- This part clamps the fixed axle of a hub motor up into its carrier, so that the axle cannot turn.
- Axle: 16 mm diameter, 14 mm across flats. The lower flat is horizontal and 7.75 mm wide.
- Carrier: a foot 44 mm long and 20 mm wide, with two M5 threads, 14 mm deep, 15 mm to each side of the axle. The axle's flat stands 0.5 mm below the foot.
- The motor's peak torque of 12 N m, in either direction, is held by the flats alone. The robot's weight, at most 300 N on each wheel, presses the carrier onto the axle. But the tyre's middle is 40 mm outboard of the carrier's middle, so the weight also tips the axle's inner end down onto this part.
- Indoors, close to the floor, wiped and splashed.
- Two in each robot; 400 a year.

Torque sets the load. The axle tries to turn between two jaws and bears on opposite edges of its flats, 7.75 mm apart: 12/0.00775 = 1,550 N on the cap.

The cap is a beam between screws 30 mm apart, with that force 3.9 mm off the middle. The bending moment is 1,550 × 11.1 × 18.9/30 = 10.8 N m. A section 20 mm wide and 6 mm thick has 120 mm³, which gives 90 MPa. That is well inside aluminium 6061-T6; at 3 mm it would be 360 MPa, and the cap would yield.

So it is a piece of 20 × 6 mm flat bar, sawn to the foot's 44 mm and drilled with two 5.5 mm holes. It needs no step: the 0.5 mm by which the axle stands proud leaves a gap at the foot, and the screws' full pull goes into the axle. That pull bends the cap too, so each screw is tightened to only about 1 kN, which gives 93 MPa at rest and about 111 MPa at peak torque.

The same pull keeps the overhung wheel upright. The wheel's 300 N acts 30 mm outside the carrier's outer edge, about which the axle tips, and the screws pull 10 mm inside it: 300 × 30/10 = 900 N. The two screws give 2 kN, which is enough even if a jolt doubles the wheel's load. This does not add to the 1,550 N, because torque tips the axle about another edge, and the cap's load stays at about 2 kN.

The part in build123d (millimetres):

```python
"""Axle cap."""

from build123d import *

UP = (0, 0, 1)
SLIDER, SLIDER_LEG, AXLE_BOLT, AXLE_CAP_T = (104, 20, 72), 44, 15, 6


def oblong(on, at, width, height, radius):
    with BuildSketch(on) as outline:
        with Locations(*at):
            RectangleRounded(width, height, radius) if radius else Rectangle(width, height)
    return outline.sketch


def rounds(d, at, on):
    with BuildSketch(on) as circles:
        with Locations(*at):
            Circle(d / 2)
    return circles.sketch


def cut(sketch, reach=12):
    extrude(sketch, amount=reach, both=True, mode=Mode.SUBTRACT)


def holes(d, at, on=Plane.XY, reach=12):
    cut(rounds(d, at, on), reach)


def pad(sketch, way, amount):
    extrude(sketch, amount=amount, dir=way)


with BuildPart() as cap:
    pad(oblong(Plane.XY, [(0, 0)], SLIDER_LEG, SLIDER[1], 0), UP, AXLE_CAP_T)
    holes(5.5, [(k * AXLE_BOLT, 0) for k in (-1, 1)])

result = cap.part
```
